This housing, 600 a year, is an air cylinder at one end and guides three jaws at the other, in a robot gripper that works at 3 to 8 bar among dry chips. Measured from the finger faces, it takes a 69.85 mm piston on a 20 mm rod, which stops at 22 mm and rises 6 mm; a cover with a 69.92 mm spigot, seated at 41.5 mm; a star-shaped wedge on the rod, which sweeps from 2.5 to 17 mm and is guided by three lugs 12.96 mm from the axis; and three jaws at 120 degrees, each with an 11.94 mm stem and, from 10.03 to 16.47 mm, an 18 mm crossbar that bears over 36 mm. Two G1/8 fittings feed it, three M8 bolts on an 83 mm circle hold it, and any jaw may pull away with 1,500 N at 42 mm radius.

Bore, wedge guides and jaw slots must stay true to each other, so they are cut in one piece of 6061-T6 bar, turned from both ends and then milled. Hard anodising gives the steel jaws and the piston a surface to run on, and the bore is polished for its seal.

The T-slots are 12 and 18.4 mm wide, with the lips' upper faces at 10 mm. At 1,500 N the lips' outer ends carry most; the 5.8 mm walls beside them see about 40 MPa there.

The dividing wall runs from 17.3 to 22 mm. Its 20.3 mm hole clears the rod, since the wedge's lugs guide on three flats 13 mm from the axis. A seal groove 3 mm wide leaves lands of only 0.85 mm.

The bore is 70 mm, with a 30 degree lead-in so that seals enter uncut. The ports sit on a flat between two arms, and drilled passages carry their air.

The model, in build123d:

```python
"""Body."""

from collections import namedtuple
from math import asin, cos, degrees, hypot, radians, sin, tan
from build123d import *

Bore = namedtuple("Bore", "d depth mouth drill drill_depth pitch", defaults=(0, 0, 0, 0))
DRILL_POINT = 0.3  # height of a 118 degree point, in diameters
FACE_Z = 0.5
FLANGE_Z0 = 10
FLANGE_Z1 = 23.5
SEAM_Z = 41.5
JAW_ANGLES = (210, 330, 90)
PORT_ANGLE, SENSOR_ANGLES = 270, (30, 150)
SECTOR_ANGLES = (PORT_ANGLE, *SENSOR_ANGLES)
ARM_R, ARM_W = 55, 38
ARM_ROOT_R = 3.5
CYL_R, CYL_FLAT, PORT_FLAT = 47.5, 44.5, 47.6
RIB_W, HUB_FLAT, RIB_CHAMFER, RIB_ROOT_R = 30, 29.5, 2.5, 6
EDGE = 0.2  # broken edges at the seam and the rear face
LEAD_IN = 0.3
BORE_D = 70
ROD_D = 20
FLOOR_Z, POCKET_Z = 22, 17.3  # the two faces of the dividing wall
ROD_HOLE_D = 20.3  # only the seal touches the rod: the wedge's lugs and the piston's rim take the side load
BORE_LEAD, SEAL_LEAD_ANGLE = 1, 30  # lead-in for the seals
X_GLAND = 2.25
X_GROOVE_W = 3
ROD_SEAL_Z = (POCKET_Z + FLOOR_Z) / 2
P3_SEAT_D = 7
P3_SEAT_DEPTH = 1.5
PORT_X, PORT_Z = 14, 16.5
PORT = Bore(9.728, 7.5, 10.4, 8.8, 11.5, 0.907)  # G1/8, ISO 228; an R1/8 taper fitting seals in it with sealant
AIR_D, RISER_R = 2.5, 40  # a riser in the cylinder wall above each port
AIR_ANGLES = tuple(PORT_ANGLE + side * degrees(asin(PORT_X / RISER_R)) for side in (-1, 1))  # opening, closing
RISER = Bore(AIR_D, 22.5)
ROD_FEED_Y = -28  # where the closing air enters under the piston
FEED_MOUTH = 4.5  # keeps the feeds open while the piston lies on a stop
ROD_FEED_CROSS, ROD_FEED = Bore(3, PORT_FLAT + ROD_FEED_Y + 2), Bore(AIR_D, FLOOR_Z - PORT_Z, FEED_MOUTH)
SCREW_U = 41
SCREW_T = 10.5
COVER_TAP = Bore(4, 9, 4.4, 3.3, 11.5, 0.7)
MOUNT_R = 41.5
BOLT_SEAT_W = 10.5
BOLT_SEAT_Z = 17
MOUNT_TAP = Bore(8, 14, 8.4, 6.8, SEAM_Z - BOLT_SEAT_Z + 1, 1.25)  # M8 from the rear, or an M6 bolt through from the jaw side
DOWEL_D = 4
DOWEL_R = 40
DOWEL_ANGLE = 90
DOWEL_SEAT = Bore(DOWEL_D - 0.02, 6, 4.6, 3.8, 7)
SLOT_U, SLOT_T, SLOT_W = 39.5, 12, 7.5
HOLDER_SEAT_D, HOLDER_SEAT_DEPTH = 9, 24  # each holder is pressed in, and the cover clamps it on this seat's floor
PIN_R = 26
PIN_ANGLE = SENSOR_ANGLES[1]
PIN_WAY = Bore(3.5, 10.5, 4.1)
BRACKET_U, BRACKET_T = 49.5, 12
BRACKET_TAP = Bore(4, 6.5, 4.4, 3.3, 8.5, 0.7)
PROBE_ANGLE, PROBE_U, PROBE_HOLE = JAW_ANGLES[1], 51, Bore(4.5, 8, 4.9)  # in the second arm only; the jaw's back covers it when open
TIP_Z, TIP_TAP = 19.5, Bore(3, 4.8, 3.6, 2.5, 6.5, 0.5)
JAW_END = 55.7
JAW_H = 16.5
STEM_W = 12
BAR_Z = FLANGE_Z0
BAR_SLOT_W = 18.4
GUIDE_FLAT = 13
POCKET_D, LOBE_W, LOBE_U, GUIDE_W = 22, 10, 24.5, 9  # room for the wedge
PLATE_FLAT, PLATE_T, PLATE_Z, PLATE_CORNER_R, PLATE_ROOM = 20, 2, 0.2, 5.5, 0.4
PLATE_SCREW_R = 16
PLATE_TAP = Bore(3, 7, 3.4, 2.5, 8.5, 0.5)
PUSHER_R, PUSHER_HOLE = 24, Bore(5, 4, 5.4)  # seats for a spring pusher


def polar(angle, u, t=0):
    """The point u out along a radius at that angle, and t to its left."""
    a = radians(angle)
    return u * cos(a) - t * sin(a), u * sin(a) + t * cos(a)


def pairs(angles, u, t):
    return [polar(a, u, side * t) for a in angles for side in (-1, 1)]


def radial(angle, r, z):
    """A plane on the rim that looks outward."""
    return Plane((*polar(angle, r), z), x_dir=(0, 0, 1), z_dir=(*polar(angle, 1), 0))


def below(z):
    """A level plane that looks down."""
    return Plane((0, 0, z), x_dir=(1, 0, 0), z_dir=(0, 0, -1))


COVER_SCREWS = pairs(JAW_ANGLES, SCREW_U, SCREW_T)
BRACKET_HOLES = pairs(JAW_ANGLES, BRACKET_U, BRACKET_T)
MOUNT_HOLES = [polar(a, MOUNT_R) for a in SECTOR_ANGLES]
RISERS = [polar(a, RISER_R) for a in AIR_ANGLES]
SLOT_HOLES = pairs(SENSOR_ANGLES, SLOT_U, SLOT_T)
SLOTS = [Location((*polar(a, SLOT_U, side * SLOT_T), 0), a) for a in SENSOR_ANGLES for side in (-1, 1)]
PLATE_SCREWS = [polar(a, PLATE_SCREW_R) for a in SECTOR_ANGLES]
PUSHER_HOLES = [polar(a, PUSHER_R) for a in SECTOR_ANGLES]
DOWEL_AT, PIN_AT = polar(DOWEL_ANGLE, DOWEL_R), polar(PIN_ANGLE, PIN_R)
ROD_FEED_AT = (PORT_X, ROD_FEED_Y)
SEAL_LEAD = BORE_LEAD * tan(radians(SEAL_LEAD_ANGLE))
ON_AXIS = (Align.CENTER, Align.CENTER, Align.MIN)
FROM_AXIS = (Align.MIN, Align.CENTER)
CYLINDER_SECTION = [
    (BORE_D / 2 + SEAL_LEAD, SEAM_Z), (BORE_D / 2, SEAM_Z - BORE_LEAD), (BORE_D / 2, FLOOR_Z),
    (ROD_HOLE_D / 2 + LEAD_IN, FLOOR_Z), (ROD_HOLE_D / 2, FLOOR_Z - LEAD_IN), (ROD_HOLE_D / 2, POCKET_Z)]


class Drilled(BasePartObject):
    """A drilled, reamed or tapped hole with its countersink and drill point, sunk into the work plane."""

    def __init__(self, bore):
        drill, reach = bore.drill or bore.d, bore.drill_depth or bore.depth
        sink = EDGE + (bore.mouth - bore.d) / 2 if bore.mouth else 0
        corners = [(0, EDGE), (bore.d / 2 + sink, EDGE), (bore.d / 2, EDGE - sink), (bore.d / 2, -bore.depth),
                   (drill / 2, -bore.depth), (drill / 2, -reach), (0, -reach - DRILL_POINT * drill)]
        section = Face(Wire.make_polygon([(r, 0, z) for r, z in dict.fromkeys(corners)]))
        super().__init__(Solid.revolve(section, 360, Axis.Z), mode=Mode.SUBTRACT)


def half_section(corners):
    """A turned shape's half section, closed along the axis."""
    with BuildSketch(Plane.XZ) as section:
        with BuildLine():
            Polyline((0, corners[0][1]), *corners, (0, corners[-1][1]), close=True)
        make_face()
    return section.sketch


def cylinder_outline():
    """The round of the cylinder and its cover, with a flat over each arm."""
    with BuildSketch() as outline:
        Circle(CYL_R)
        with PolarLocations(CYL_FLAT, 3, JAW_ANGLES[0]):
            Rectangle(CYL_R, CYL_R, align=FROM_AXIS, mode=Mode.SUBTRACT)
    return outline.sketch


def flange_outline():
    """Three arms, filled out to the port flat between the first two."""
    with BuildSketch() as outline:
        with PolarLocations(0, 3, JAW_ANGLES[0]):
            Rectangle(2 * ARM_R, ARM_W, align=FROM_AXIS)
        reach = PORT_FLAT / cos(radians(60))
        Polygon((0, 0), polar(JAW_ANGLES[0], reach), polar(JAW_ANGLES[1], reach), align=None)
        Circle(ARM_R, mode=Mode.INTERSECT)
        Circle(CYL_R)
        fillet([v for v in outline.vertices() if abs(hypot(v.X, v.Y) - CYL_R) < 1e-3 and abs(v.Y) > 1], ARM_ROOT_R)
    return outline.sketch


def rib_outline():
    """The guide ribs and the hub between them, before they are trimmed to the arms' circle."""
    with BuildSketch() as outline:
        RegularPolygon(HUB_FLAT, 3, major_radius=False, rotation=JAW_ANGLES[0])
        with PolarLocations(0, 3, JAW_ANGLES[0]):
            Rectangle(2 * HUB_FLAT + RIB_W / 2, RIB_W, align=FROM_AXIS)
        fillet([v for v in outline.vertices() if hypot(v.X, v.Y) < ARM_R], RIB_ROOT_R)
    return outline.sketch


def plate_outline(room=0):
    with BuildSketch() as outline:
        RegularPolygon(PLATE_FLAT + room, 6, major_radius=False)
        fillet(outline.vertices(), PLATE_CORNER_R + room)
    return outline.sketch


def guide_outline(room=0):
    """The recess before the guide flat that lies toward +x."""
    with BuildSketch() as outline:
        with Locations((GUIDE_FLAT - LOBE_W / 2, 0)):
            SlotCenterToCenter(GUIDE_W, LOBE_W + 2 * room, rotation=90)
    return outline.sketch


def open_seat(width):
    """A counterbore that is open to the rim, which lies toward +x."""
    with BuildSketch() as seat:
        Circle(width / 2)
        Rectangle(ARM_R - MOUNT_R, width, align=FROM_AXIS)
    return seat.sketch


with BuildPart() as body:
    # Guide ribs, chamfered along their flanks
    with BuildSketch(Plane.XY.offset(FACE_Z)):
        add(rib_outline())
    extrude(amount=FLANGE_Z0 - FACE_Z)
    chamfer(body.faces().sort_by(Axis.Z)[0].edges(), RIB_CHAMFER)
    Cylinder(ARM_R, SEAM_Z, align=ON_AXIS, mode=Mode.INTERSECT)
    # Flange and cylinder
    with BuildSketch(Plane.XY.offset(FLANGE_Z0)):
        add(flange_outline())
    extrude(amount=FLANGE_Z1 - FLANGE_Z0)
    with BuildSketch(Plane.XY.offset(FLANGE_Z1)):
        add(cylinder_outline())
    extrude(amount=SEAM_Z - FLANGE_Z1)
    chamfer(body.faces().sort_by(Axis.Z)[-1].edges(), EDGE)
    # Bore, rod hole and rod seal groove
    revolve(half_section(CYLINDER_SECTION), Axis.Z, mode=Mode.SUBTRACT)
    with Locations((0, 0, ROD_SEAL_Z)):
        Cylinder(ROD_D / 2 + X_GLAND, X_GROOVE_W, mode=Mode.SUBTRACT)
    # Wedge pocket with its guide flats, T-slots and the front cover's recess
    with BuildSketch():
        Circle(POCKET_D / 2)
        with PolarLocations(LOBE_U / 2, 3, JAW_ANGLES[0]):
            SlotCenterToCenter(LOBE_U, LOBE_W)
        with PolarLocations(0, 3, PORT_ANGLE):
            add(guide_outline())
    extrude(amount=POCKET_Z, mode=Mode.SUBTRACT)
    for angle in SECTOR_ANGLES:
        with BuildSketch(Plane.XY.offset(PLATE_Z + PLATE_T)):
            add(guide_outline(LEAD_IN), rotation=angle)
        extrude(amount=LEAD_IN, taper=45, mode=Mode.SUBTRACT)
    for width, bottom in ((STEM_W, 0), (BAR_SLOT_W, BAR_Z)):
        with BuildSketch(Plane.XY.offset(bottom)):
            with PolarLocations(0, 3, JAW_ANGLES[0]):
                Rectangle(JAW_END, width, align=FROM_AXIS)
        extrude(amount=JAW_H - bottom, mode=Mode.SUBTRACT)
    extrude(plate_outline(PLATE_ROOM), amount=PLATE_Z + PLATE_T, dir=(0, 0, 1), mode=Mode.SUBTRACT)
    with Locations(*[Pos(*p) * below(PLATE_Z + PLATE_T).location for p in PLATE_SCREWS]):
        Drilled(PLATE_TAP)
    with Locations(*[Pos(*p) * below(FACE_Z).location for p in PUSHER_HOLES]):
        Drilled(PUSHER_HOLE)
    # Seats of the mounting bolts, and the switch slots
    with BuildSketch():
        with PolarLocations(MOUNT_R, 3, PORT_ANGLE):
            add(open_seat(BOLT_SEAT_W))
    extrude(amount=BOLT_SEAT_Z, mode=Mode.SUBTRACT)
    with BuildSketch():
        with Locations(*SLOTS):
            add(open_seat(SLOT_W))
    extrude(amount=SEAM_Z, mode=Mode.SUBTRACT)
    with Locations(*[(*p, SEAM_Z) for p in SLOT_HOLES]):
        Hole(HOLDER_SEAT_D / 2, HOLDER_SEAT_DEPTH)
    # Holes in the seam, in the cylinder's floor and in the arms
    for z, places, bore in (
            (SEAM_Z, COVER_SCREWS, COVER_TAP), (SEAM_Z, MOUNT_HOLES, MOUNT_TAP), (SEAM_Z, [DOWEL_AT], DOWEL_SEAT),
            (SEAM_Z, RISERS, RISER), (FLOOR_Z, [ROD_FEED_AT], ROD_FEED), (FLOOR_Z, [PIN_AT], PIN_WAY),
            (FLANGE_Z1, BRACKET_HOLES, BRACKET_TAP), (FLANGE_Z1, [polar(PROBE_ANGLE, PROBE_U)], PROBE_HOLE)):
        with Locations(*[(*p, z) for p in places]):
            Drilled(bore)
    with Locations(*[(*p, SEAM_Z) for p in RISERS]):
        Hole(P3_SEAT_D / 2, P3_SEAT_DEPTH)
    with Locations(*[radial(a, ARM_R, TIP_Z) for a in JAW_ANGLES]):
        Drilled(TIP_TAP)
    # Air ports
    with Locations(radial(PORT_ANGLE, PORT_FLAT, PORT_Z)):
        with Locations((0, PORT_X), (0, -PORT_X)):
            Drilled(PORT)
    with Locations(Pos(PORT_X) * radial(PORT_ANGLE, PORT_FLAT, PORT_Z).location):
        Drilled(ROD_FEED_CROSS)

result = body.part
```
